- We need 2,000 a year of the plug that closes the lower end of a gas flow probe and holds its two sensor sheaths.
- Datum: the pipe's axis, with heights measured up along the probe.
- Above: the probe tube, 18 outside and 14 inside, its lower end at 19 mm.
- Below: an open guard tube of the same section, its upper end at 16 mm. Its windows begin at 12 mm, and the plug must stay above them.
- Sheaths: 4 mm across, bored 3, upper ends at 19 mm. They stand 3.5 mm either side of the probe's axis, on a line square to the flow.
- After the sheaths are fixed, a sensor sleeve 2.9 mm across is pushed down into each from above.
- Tubes and sheaths are 316L. Every joint is permanent and gas-tight.
- Below the plug is dry gas at -40 to 220 °C, up to 24 bar at proof; the space above is unpressurised.

Five parts meet here, and the plug locates their welds. It is turned from 316L bar, the same grade as the tubes and sheaths, whose low carbon keeps the weld zones resistant to corrosion.

A collar 18 across and 3 thick fills the gap between the tubes, flush with both. Spigots 13.8 across enter each tube by 2 mm and centre it. The lower one ends 2 mm above the guard's windows. At proof the gas pushes the plug up with 2.4 MPa × 254 mm² = 610 N. The collar passes this straight to the end of the probe tube, at 6 MPa over its 101 mm².

Each sheath enters a 4.1 mm socket, 5 deep, drilled from below. A 3.2 mm hole continues upward, leaving a ledge about 0.4 mm wide for the sheath to stop on. That sets the sensor's height, and the hole still passes the 2.9 mm sleeve. A 90° countersink, 4.5 across, guides the sleeve in.

The model, in build123d:

```python
"""Sensor plug. z = 0 is the collar's lower face, 16 mm above the pipe's axis; z runs up along the probe."""

from math import radians, tan
from build123d import *

WELD_PLAY = 0.1
PROBE_D, PROBE_BORE = 18, 14
PLUG_COLLAR = 3
PLUG_SPIGOT = 2
PLUG_WAY = 3.2
PLUG_MOUTH = 4.5
SHEATH_D = 4
SHEATH_X = 3.5
UP = (Align.CENTER, Align.CENTER, Align.MIN)


def lean(length, angle):
    return length * tan(radians(angle))


def point(d):
    """Length of a 118 degree drill's point."""
    return lean(d / 2, 31)


def section(*corners):
    """Half section of a round piece from corners (diameter, z), or (diameter, z, radius) where rounded."""
    with BuildSketch(Plane.XZ, mode=Mode.PRIVATE) as half:
        with BuildLine():
            Polyline([(c[0] / 2, c[1]) for c in corners], close=True)
        make_face()
        for d, z, radius in (c for c in corners if len(c) == 3):
            fillet(half.vertices().sort_by_distance((d / 2, z, 0))[0], radius)
    return half.sketch


def drilled(d, depth):
    """The room of a blind drilled hole, down from z = 0."""
    with BuildPart(mode=Mode.PRIVATE) as hole:
        revolve(section((0, 0), (d, 0), (d, -depth), (0, -depth - point(d))))
    return hole.part


with BuildPart() as plug:
    Cylinder(PROBE_D / 2, PLUG_COLLAR, align=UP)
    with Locations((0, 0, -PLUG_SPIGOT)):
        Cylinder(PROBE_BORE / 2 - WELD_PLAY, PLUG_COLLAR + 2 * PLUG_SPIGOT, align=UP)
    with Locations((-SHEATH_X, 0), (SHEATH_X, 0)):
        with Locations(Location((0, 0, -PLUG_SPIGOT), (180, 0, 0))):  # each sheath bottoms in its socket
            add(drilled(SHEATH_D + WELD_PLAY, PLUG_SPIGOT + PLUG_COLLAR), mode=Mode.SUBTRACT)
        with Locations((0, 0, PLUG_COLLAR + PLUG_SPIGOT)):
            CounterSinkHole(PLUG_WAY / 2, PLUG_MOUTH / 2, counter_sink_angle=90)

result = plug.part
```
